A monochromator needs slits of several widths at its entrance and exit, always matched, and one closed position. A single motor should change both ends together.

The two ports lie 38 mm directly above and below the motor's axis. At each, a fixed window 10 mm wide and 6 mm high limits the light. The spectrum is spread vertically, at most 5.6 nm per millimetre. The narrowest band must be 1.5 nm or finer, the widest 15 nm or coarser.

The motor makes 200 full steps a turn and rests unpowered at each setting, held only by its magnetic detents. Its shaft is 4.98 mm in diameter. It carries a hub with a 22 mm flange and two M2 threads, 8.5 mm either side of the axis.

The part turns in a round recess 94 mm across, with 1.2 mm of depth between a fixed mask and the recess floor. Stray light matters. Make 600 a year, two per instrument.

Putting equal slits opposite each other on one disc matches entrance and exit without adjustment. Five pairs lie at 38 mm radius, 0.2, 0.4, 1, 2 and 4 mm wide; the sixth place is blank. The extremes give 0.2 x 5.6 = 1.1 nm and 4 x 5.6 = 22 nm. Each slit is 8 mm long, so even the widest stays 1 mm inside the window all round.

Neighbours are 28.8 degrees apart. That is exactly 16 full steps, so every setting falls on a detent. It also puts the next slit's centre 19 mm away, well outside the window.

I laser cut the disc from 0.2 mm stainless foil, as I don't want a slit narrower than the foil is thick, and blacken it. At 92 mm across it clears the recess by 1 mm. The 5.1 mm centre hole fits the shaft closely, while the 2.4 mm screw holes are loose, so the shaft does the centring.

The model, in FreeCAD:

```python
"""Slit disc."""

import FreeCAD as App
import Part
from FreeCAD import Vector

BOTH = (-1, 1)

SLIT_R = 38
RECESS_D = 94
FOIL = 0.2
SLIT_L = 8
SLIT_STEP = 28.8
SLITS = (0.2, 0.4, 1, 2, 4)  # 1, 2, 5, 10 and 20 nm; the sixth place is blank
HUB_SCREWS = [Vector(s * 8.5, 0, 0) for s in BOTH]


def hub_holes(bore=5.3):
    below = Vector(0, 0, -2 * FOIL)
    holes = [Part.makeCylinder(bore / 2, 3 * FOIL, below)]
    for p in HUB_SCREWS:
        holes.append(Part.makeCylinder(1.2, 3 * FOIL, p + below))
    return holes


disc = Part.makeCylinder(RECESS_D / 2 - 1, FOIL, Vector(0, 0, -FOIL))
cuts = hub_holes(5.1)
for k, width in enumerate(SLITS):
    slit = Part.makeBox(width, SLIT_L, 3 * FOIL,
                        Vector(SLIT_R - width / 2, -SLIT_L / 2, -2 * FOIL))
    for turn in (0, 180):
        cuts.append(slit.rotated(Vector(0, 0, 0), Vector(0, 0, 1), turn - k * SLIT_STEP))
disc = disc.cut(cuts)

result = disc
Part.show(result)
```
